A hollow robot arm carries two tool plates that slide out sideways. This part ties the arm's two sides together and holds the plates' guides; one sits above the drive and one below.

1. Datum: the part's middle. x runs along the arm, y across it.
2. The arm's sides are 152 mm apart inside. M5 screws come through both at x = 0, ±130 and ±230 mm.
3. Guide carriages, each with four M4 threads on a 26 x 26 mm pattern, sit at (-230, -43.7) and (168, 43.7).
4. End stops, each with two M4 threads 26 mm apart along x, sit at (-230, -6) and (168, 6).
5. Each carriage passes on 280 N along x while the arm accelerates at 31 m/s². A stop may take 750 N along y.
6. Every gram travels with the arm, so keep it light.
7. 120 a year.

A flat plate does both jobs: its edges meet the arm's sides and its face holds the guides. It is 6061-T6, 506 x 152 x 10 mm, laser-cut, with the long edges milled to width so that the sides stand parallel.

Ten millimetres is enough to take M5 threads in the edge, five on each side and 13.5 mm deep. The screws then pull the sides straight onto the deck without brackets.

Four windows bring the mass from 2.1 to 1.1 kg: two of 108 x 128 mm in the middle and two of 76 x 54 mm toward the ends. The large ones leave only 12 mm along the edges, too little for the threads. Cross ribs 22 and 24 mm wide therefore stand at x = 0 and ±130 mm, where the screws enter.

The end windows lie on the opposite side from the carriages, so the metal under the guides stays whole. Plain 4.5 mm holes take the carriage and stop screws.

The part in CadQuery (millimetres):

```python
"""Guide deck. x and y run from the part's middle; z = 0 is its underside."""

import cadquery as cq

SIDES = (-1, 1)
PITCH = {3: 0.5, 4: 0.7, 5: 0.8, 6: 1, 8: 1.25, 10: 1.5, 12: 1.75, 24: 3}  # ISO metric coarse
CLEAR = {3: 3.4, 4: 4.5, 5: 5.5, 6: 6.6, 8: 9, 10: 11, 12: 13.5, 24: 26}  # ISO 273 medium
GUIDES = {15: {"block_l": 61.4, "along": 26, "across": 26}}  # ISO 12090-1
TOOL_STROKE = 150
ARM_W = 160
ARM_T = 4
ARM_IN = ARM_W - 2 * ARM_T
WEB_T = 10
DECK_L = 506
DECK_PITCH = 130
PLATE_OFF = 92
LABEL_GUIDE_X, TAKEOUT_GUIDE_X = -230, 168  # of the upper guides; the lower ones lie opposite
CARRIER_L = 252
STROKE_OVERRUN, YOKE, YOKE_BOLTS, STOP_PAD_T = 5, (36, 24, 10), 26, 6  # the stroke ends on a rubber pad, short of the guide block
YOKE_OFF = PLATE_OFF + TOOL_STROKE + STROKE_OVERRUN - CARRIER_L + STOP_PAD_T + YOKE[2] / 2
STROKE_BLOCK_OFF = YOKE_OFF + YOKE[2] / 2 + 2 + GUIDES[15]["block_l"] / 2


def grid(dx, dy, x=0, y=0):
    """The corners of a rectangle about (x, y); two points if a side is 0."""
    return sorted({(x + i * dx / 2, y + j * dy / 2) for i in SIDES for j in SIDES})


def row(count, pitch, x=0, y=0):
    return [(x + (k - (count - 1) / 2) * pitch, y) for k in range(count)]


def holes(d, points, depth, face="XY"):
    """Holes from a face into the metal; on the default face they rise from a plate's underside."""
    return cq.Workplane(face).pushPoints(points).circle(d / 2).extrude(depth)


def tapped(m, points, depth, face="XY"):
    """Blind threads, drilled three pitches deeper."""
    drilled = holes(round(m - PITCH[m], 1), points, depth + 3 * PITCH[m], face)
    return holes(m, points, depth, face).union(drilled)


def windows(w, h, r, points, t):
    return cq.Workplane("XY").pushPoints(points).rect(w, h).extrude(t).edges("|Z").fillet(r)


def block_holes(size, points):
    g = GUIDES[size]
    return [p for x, y in points for p in grid(g["along"], g["across"], x, y)]


DECK_SCREW_XS = [x for x, _ in row(3, DECK_PITCH) + grid(2 * LABEL_GUIDE_X, 0)]
DECK_BLOCKS = [(LABEL_GUIDE_X, -STROKE_BLOCK_OFF), (TAKEOUT_GUIDE_X, STROKE_BLOCK_OFF)]
DECK_YOKES = [(LABEL_GUIDE_X, -YOKE_OFF), (TAKEOUT_GUIDE_X, YOKE_OFF)]
YOKE_SCREWS = [p for yoke in DECK_YOKES for p in grid(YOKE_BOLTS, 0, *yoke)]

deck = (
    cq.Workplane("XY")
    .box(DECK_L, ARM_IN, WEB_T, centered=(True, True, False))
    .cut(windows(108, 128, 10, grid(DECK_PITCH, 0), WEB_T))
    .cut(windows(76, 54, 10, [(-181, 37), (181, -37)], WEB_T))
    .cut(holes(CLEAR[4], block_holes(15, DECK_BLOCKS) + YOKE_SCREWS, WEB_T))
)

for s in SIDES:
    edge = cq.Plane(origin=(0, s * ARM_IN / 2, 0), xDir=(s, 0, 0), normal=(0, -s, 0))
    deck = deck.cut(tapped(5, [(x, WEB_T / 2) for x in DECK_SCREW_XS], 2.5 * 5 + 1, edge))

result = deck
```
